- Closes the right end of a folded lamp hood on a cabinet roof, and is the face on which the shut hood comes to rest.
- Datum: the hood's front lower edge, y rearward, z up from the roof.
- The hood sheet, 1.5 thick, runs outside this piece: up a slope from (0, 1) to (168, 180), level to (325, 180), then down to the roof. The plate is welded inside it, flush with the hood's end.
- A lamp cable enters here through an M16 gland at y 270, z 31. Its nut is 20 across flats.
- Inward, the roof is free for 60 before a glazing rubber begins.
- The hood is dropped shut by hand onto a painted roof.
- Quantity: 150 a year.

The hood's inner profile sets the outline, so the plate is that profile less the 1.5 sheet: 178.5 high, with its rear edge at 323.5. At the front the profile runs out to a knife point, which would be hard to weld and sharp. I cut it off at y = 8.

A bare sheet edge would cut through the roof's paint when the hood drops. One bend at the bottom makes a foot 28 wide that lies flat on the roof and stiffens the plate. It points inward, well inside the 60 that is free, so nothing sticks out at the side.

DC01, 1.5 thick like the hood, welds to it without burning through one side first. The gland hole is 16.2. At z 31 the nut's corners stay about 18 above the foot, so it can be turned.

CAD program (build123d, mm):

```python
"""Hood right end."""

from math import atan2, cos, degrees, radians, sin, tan
from build123d import *

T = 2
THIN = 1.5
KNEE = 1300
ROOF = 1615
BROW = 295
SLOPE = degrees(atan2(ROOF - KNEE, BROW))
HOOD_L = 325
HOOD_H = 180
HOOD_BROW = 168
HOOD_GLAND = (270, 31)
HOOD_FOOT = 28
UP = (0, 0, 1)
CUT = Mode.SUBTRACT


def outline(corners):
    """A face through corners (u, v), or (u, v, radius) where one is rounded."""
    if sum(a[0] * b[1] - b[0] * a[1] for a, b in zip(corners, corners[1:] + corners[:1])) < 0:
        corners = corners[::-1]
    points, turns, edges = [Vector(c[:2]) for c in corners], [], []
    for k, (p, corner) in enumerate(zip(points, corners)):
        a, b = ((q - p).normalized() for q in (points[k - 1], points[(k + 1) % len(points)]))
        r, half = corner[2] if len(corner) > 2 else 0, radians(a.get_angle(b)) / 2
        turns.append([p + a * (r / tan(half)), p + (a + b).normalized() * (r / sin(half) - r), p + b * (r / tan(half))] if r else [p])
    for turn, following in zip(turns, turns[1:] + turns[:1]):
        if len(turn) == 3:
            edges.append(Edge.make_three_point_arc(*turn))
        if (following[0] - turn[-1]).length > 1e-6:
            edges.append(Edge.make_line(turn[-1], following[0]))
    return Face(Wire(edges))


def beside(before, p, after, gap):
    """The corner of a parallel path, gap to the left."""
    a, b = ((Vector(v[:2]) - Vector(u[:2])).normalized() for u, v in ((before, p), (p, after)))
    mitre = Vector(UP).cross(a + b) * (gap / (1 + a.dot(b)))
    return p[0] + mitre.X, p[1] + mitre.Y


def inset(corners, gap, r=0):
    return [(*beside(corners[k - 1], p, corners[(k + 1) % len(corners)], gap), r) for k, p in enumerate(corners)]


def folded(path, t=T):
    """The section of a bent sheet, whose metal lies left of the path; a third number is a rolled inner radius."""
    ends = [tuple(2 * u - v for u, v in zip(p[:2], q[:2])) for p, q in ((path[0], path[1]), (path[-1], path[-2]))]
    near, far = [], []
    for a, p, b in zip([ends[0], *path], path, [*path[1:], ends[1]]):
        turn = round((p[0] - a[0]) * (b[1] - p[1]) - (p[1] - a[1]) * (b[0] - p[0]), 3)
        r = p[2] if len(p) > 2 else t
        near.append((*p[:2], r + t * (turn > 0) if turn else 0))
        far.append((*beside(a, p, b, t), r + t * (turn < 0) if turn else 0))
    return outline(near + far[::-1])


def disc(d):
    return Face(Wire.make_circle(d / 2))


def pad(face, height, plane=Plane.XY, spots=((0, 0),), mode=Mode.ADD, both=False):
    """Extrudes a sketch from a plane, once at each spot."""
    extrude([face.moved(plane.location * Pos(*spot)) for spot in spots], amount=height, both=both, mode=mode)


def pierce(face, plane=Plane.XY, spots=((0, 0),), reach=8):
    """Cuts a sketch through the sheet that lies at a plane."""
    pad(face, 2 * reach, plane.offset(-reach), spots, CUT)


HOOD = [(HOOD_L, 0), (HOOD_L, HOOD_H), (HOOD_BROW, HOOD_H), (0, THIN * cos(radians(SLOPE)))]


def hood_end():
    with BuildPart() as p:
        pad(folded([(-HOOD_FOOT, 0), (0, 0), (0, HOOD_H)], THIN), -HOOD_L, Plane.XZ.offset(-8))
        pad(outline(inset([(HOOD_L, -10), *HOOD[1:], (0, -10)], THIN, THIN)), 40, Plane.YZ, both=True, mode=Mode.INTERSECT)
    return p.part


with BuildPart() as p:
    add(hood_end())
    pierce(disc(16.2), Plane.YZ, [HOOD_GLAND])

result = p.part
```
